- Propeller for a 63 g ducted quadcopter. It turns anticlockwise seen from above and pushes air down.
- It sits on a plain 1.0 mm motor shaft that stands 6.4 mm out of the motor's flat top. That top is the datum for all heights.
- Duct around it: bore radius 27.6 mm at height 3.6, flaring outward above. The duct's top edge is at 6.6, and no blade may rise above it.
- Below it, a motor catch reaches height 1.4 from radius 3.6 outward.
- Hover: 16 g of thrust at 17,000 rpm. Full throttle: 29 g and 1.8 mN m at 23,400 rpm.
- It hits furniture and floors, and customers pull it off and push on a spare by hand.
- 100,000 a year.

Speed and knocks decide the material. At 23,400 rpm (2,450 rad/s) a blade of about 0.15 g, centred 15 mm out, pulls with 0.00015 x 2450² x 0.015 = 13.5 N. Its root section is about 2.4 mm², so the stress is near 6 MPa. Nylon carries that easily and bends in a crash, and injection moulding gives the twisted blades in one shot.

The propeller has three blades and is 52.3 mm across, which leaves about 1.5 mm to the duct. The blades are up to 8.8 mm wide, with blunt, rounded tips. They thin from 1.2 mm at the root to 0.8 at the tip, and each edge keeps a 0.5 mm land so that the mould fills.

The hub is 3.6 mm across and 5.8 high. Its bore is 1.1 mm round, with three flats 0.92 across that crush onto the shaft over about 4.5 mm. A cone at the foot guides the shaft in. With the foot 1.3 mm above the motor's top, the blades stay 0.2 mm below the duct's edge. The bore sets that height: it ends 6.4 - 1.3 = 5.1 mm above the foot, under a roof of 0.7 mm, so that the shaft's end stops the hub there. With a bore right through, a spare pushed on by hand could go 1.3 mm too far and rub on the motor. The air ahead of the shaft leaves between the flats, where the bore is wider than the shaft.

The model, in CadQuery:

```python
"""Propeller CCW. z = 0 is the hub's foot, 1.3 mm above the motor's top."""

import cadquery as cq

SHAFT_D = 1.0
HUB_D = 3.6
HUB_H = 5.8
PROP_R = 26.2
HUB_BORE, HUB_FLATS = SHAFT_D + 0.1, SHAFT_D - 0.08  # three flats in the bore crush on the shaft
BORE_END = 5.1  # height of the bore's roof, which stops on the shaft's end
BLADE = [(1.2, 1.15, 4.0, 1.3, 1.2), (6.3, 3.0, 3.6, 2.4, 1.0), (11.4, 4.05, 3.4, 2.6, 0.9),
         (16.5, 4.4, 3.3, 2.4, 0.85), (21.6, 4.25, 3.3, 2.0, 0.8), (26.7, 3.75, 3.3, 1.6, 0.8)]
BLADE_EDGE, CAMBER, TIP_CORNER = 0.5, 0.03, 1.3


def blade_section(row):
    """A cambered section with a land at each edge. The leading edge is the higher one."""
    r, half, z, rise, thick = row
    crown, land = z + 2 * half * CAMBER, BLADE_EDGE / 2
    lead, trail = z + rise / 2, z - rise / 2
    return (
        cq.Workplane("YZ", origin=(r, 0, 0))
        .moveTo(-half, trail + land)
        .threePointArc((0, crown + thick / 2), (half, lead + land))
        .lineTo(half, lead - land)
        .threePointArc((0, crown - thick / 2), (-half, trail - land))
        .close()
        .val()
    )


half, end = BLADE[-1][1] - 0.5, PROP_R - 0.2
tip = (
    cq.Workplane("XY")
    .polyline([(0, -half - 16), (end, -half), (end, half), (0, half + 16)])
    .close()
    .extrude(HUB_H + 1)
    .edges("|Z and >X")
    .fillet(TIP_CORNER)
)
blade = cq.Workplane(obj=cq.Solid.makeLoft([blade_section(row) for row in BLADE])).intersect(tip)

r, bore = HUB_D / 2, HUB_BORE / 2
hub = (
    cq.Workplane("XZ")
    .polyline([(0, 0), (r - 0.25, 0), (r, HUB_H - 3.2), (r, HUB_H - 0.3), (r - 0.3, HUB_H), (0, HUB_H)])
    .close()
    .revolve(360, (0, 0), (0, 1))
)
shaft_hole = (
    cq.Workplane("XY")
    .circle(bore)
    .extrude(BORE_END)
    .intersect(cq.Workplane("XY").polygon(3, 2 * HUB_FLATS).extrude(BORE_END))
)

prop = hub.cut(shaft_hole).cut(cq.Workplane(obj=cq.Solid.makeCone(bore + 0.25, bore - 0.25, 0.6)))
for angle in (0, 120, 240):
    prop = prop.union(blade.rotate((0, 0, 0), (0, 0, 1), angle))

result = prop
```
